Trolleys and shoes hit the front of a patient table's pedestal. This part is the upper panel there; it wraps round to both sides.

All positions are from the floor under the pedestal's axis, with x pointing to the rear.

- Pedestal sides at y = ±192, each with an M5 thread at x = -72, height 314.
- The steel upright behind the panel has its front at x = -176. Nothing supports the panel across the front.
- The lower front panel ends at height 209. A frame lies on top at height 415.
- Side neighbours: below height 300 a panel that starts at x = -91; above 300 one that starts at x = -59.
- The front should be rounded, without sharp corners, and must not dent from a knock. Disinfectant daily.
- 300 a year.

The front spans 384 mm without support, so stiffness decides. Aluminium 5052 of 4 mm has about six times the bending stiffness of 1.5 mm steel (70 x 4³ against 210 x 1.5³) and weighs slightly less. It also bends without cracking.

The blank is laser-cut. The front is rolled to a 900 mm radius, and both sides are bent with 12 mm inside radius, so no sharp corner faces the room. The crown stands about 48 mm clear of the upright behind it.

The panel runs from height 211 to 414, with 2 mm to the panel below and 1 mm to the frame above. A panel up to 415 would touch the frame, which leaves no room for the powder coat or for tolerances. Its rear edge has a step at height 300: x = -92 below and -60 above. It thus meets both side neighbours with a 1 mm gap. One M5 screw on each side holds it, so it comes off quickly for service. The finish is powder coat.

The model, in build123d:

```python
"""Upper front panel."""

import math
from dataclasses import dataclass, replace
from build123d import *

PITCH = {3: 0.5, 4: 0.7, 5: 0.8, 6: 1, 8: 1.25, 10: 1.5, 12: 1.75}
CLEARANCE = {3: 3.4, 4: 4.5, 5: 5.5, 6: 6.6, 8: 9, 10: 11, 12: 13.5}
COUNTERBORE = {3: 6.5, 4: 8.5, 5: 9.5, 6: 11.5, 8: 15, 10: 18, 12: 20}
COUNTERSINK = {8: 17.92, 12: 26.88}  # ISO 10642
PEDESTAL_HALF = 192
PEDESTAL_Z = (45, 210, 415)
COLLAR_Z = 300
FRONT_SEAMS = (-92, -60)
PANEL_T = 4


def both(half, centre=0):
    return centre - half, centre + half


def corners(points, left=0.0, closed=True):
    """Start, middle and end of each rounded corner of a line that is moved to its left."""
    spots, out = [Vector(p[0], p[1]) for p in points], []
    for k, p in enumerate(spots):
        come, go = (p - spots[k - 1]).normalized(), (spots[(k + 1) % len(spots)] - p).normalized()
        if not closed:
            come, go = (go, go) if k == 0 else (come, come) if k == len(spots) - 1 else (come, go)
        bend = math.atan2(come.cross(go).Z, come.dot(go))
        normal = Vector(-come.Y - go.Y, come.X + go.X).normalized()
        p += normal * (left / math.cos(bend / 2))
        radius = max(points[k][2] - math.copysign(1, bend) * left, 0.5) if len(points[k]) > 2 else 0
        run, rise = radius * abs(math.tan(bend / 2)), math.copysign(radius / math.cos(bend / 2) - radius, bend)
        out.append((p - come * run, p + normal * rise, p + go * run))
    return out


def face_of(bends):
    edges = []
    for (start, mid, end), following in zip(bends, bends[1:] + bends[:1]):
        if (end - start).length > 1e-6:
            edges.append(Edge.make_three_point_arc(start, mid, end))
        if (following[0] - end).length > 1e-6:
            edges.append(Edge.make_line(end, following[0]))
    return Face(Wire(edges))


def outline(points, inset=0.0):
    """A sketch through rounded corners."""
    area = sum(a[0] * b[1] - a[1] * b[0] for a, b in zip(points, points[1:] + points[:1]))
    return face_of(corners(points if area > 0 else points[::-1], inset))


def strip(path, thickness):
    """The edge of a bent sheet, whose metal lies left of the path."""
    return face_of(corners(path, 0, False) + [c[::-1] for c in corners(path, thickness, False)[::-1]])


def box_corners(u0, u1, v0, v1, *radius):
    return [(u0, v0, *radius), (u1, v0, *radius), (u1, v1, *radius), (u0, v1, *radius)]


def rect(*sizes):
    return outline(box_corners(*sizes))


def across(axis, at=0):
    """The sketch plane square to an axis. Its coordinates are (y, z), (x, z) or (x, y)."""
    return {"x": Plane.YZ.offset(at), "y": Plane.XZ.offset(-at), "z": Plane.XY.offset(at)}[axis]


def along(axis):
    return Vector(*(float(a == axis[-1]) for a in "xyz")) * (-1 if axis[0] == "-" else 1)


def pad(sketch, axis, start, end, mode=Mode.ADD):
    """Extrudes a sketch along an axis."""
    extrude(across(axis, start) * sketch, abs(end - start), dir=along(axis) * math.copysign(1, end - start), mode=mode)


def pocket(sketch, axis, start, end):
    pad(sketch, axis, start, end, Mode.SUBTRACT)


def seat(at, out, x=None):
    """A place whose z points along out."""
    out, x = (along(v) if isinstance(v, str) else v for v in (out, x))
    return Plane(origin=at, z_dir=out, x_dir=x).location if x is not None else Plane(origin=at, z_dir=out).location


def seats(out, level, spots):
    return tuple(seat(across(out[-1], level).from_local_coords(spot), out) for spot in spots)


@dataclass(frozen=True)
class Bolts:
    """A pattern of screws. Each seat lies under a head; grip is what they pass before their thread."""
    size: int
    length: int
    grip: float
    seats: tuple
    sink: float = 0
    kind: str = "Cap screw"

    def at(self, *places):
        return replace(self, seats=tuple(place * s for place in places for s in self.seats))

    def threads(self):
        return [thread(self.size, (s * Pos(0, 0, -self.grip)).position, (s * Pos(0, 0, -self.length - 1)).position) for s in self.seats]


def thread(size, start, end, male=False, pitch=None):
    return {"male": male, "d": size, "pitch": pitch or PITCH[size], "from": list(start), "to": list(end)}


def hole_tools(profile, places):
    tool = Solid.revolve(Plane.XZ * outline(profile), 360, Axis.Z)
    add([tool.moved(place) for place in places], mode=Mode.SUBTRACT)


def clearance_holes(*patterns):
    for b in patterns:
        r, bore, top = CLEARANCE[b.size] / 2, COUNTERBORE[b.size] / 2, b.sink + 3
        mouth = [(0, top), (bore, top), (bore, 0), (r, 0)] if b.sink else [(0, 1), (r, 1)]
        if b.kind == "Countersunk screw":
            mouth = [(0, 0), (COUNTERSINK[b.size] / 2, 0), (r, r - COUNTERSINK[b.size] / 2)]
        hole_tools([*mouth, (r, -b.grip - 0.5), (0, -b.grip - 0.5)], b.seats)


def cover_screws(size, length, grip, places):
    return Bolts(size, length, grip, tuple(places), kind="Button screw")


def side_seats(half, spots):
    return seats("-y", -half, spots) + seats("y", half, spots)


UPPER_PANEL_SCREWS = cover_screws(5, 12, PANEL_T, side_seats(PEDESTAL_HALF + PANEL_T, [(-72, 314)]))


def front_path(seam):
    return [(seam, -PEDESTAL_HALF), (-204, -PEDESTAL_HALF, 12), (-236, 0, 900), (-204, PEDESTAL_HALF, 12), (seam, PEDESTAL_HALF)]


UPPER_PANEL = front_path(FRONT_SEAMS[1])

with BuildPart() as p:
    pad(strip(UPPER_PANEL, PANEL_T), "z", PEDESTAL_Z[1] + 1, PEDESTAL_Z[2] - 1)  # clear of the frame on top
    pocket(rect(FRONT_SEAMS[0], 0, 0, COLLAR_Z), "y", *both(250))
    clearance_holes(UPPER_PANEL_SCREWS)

result = p.part
```
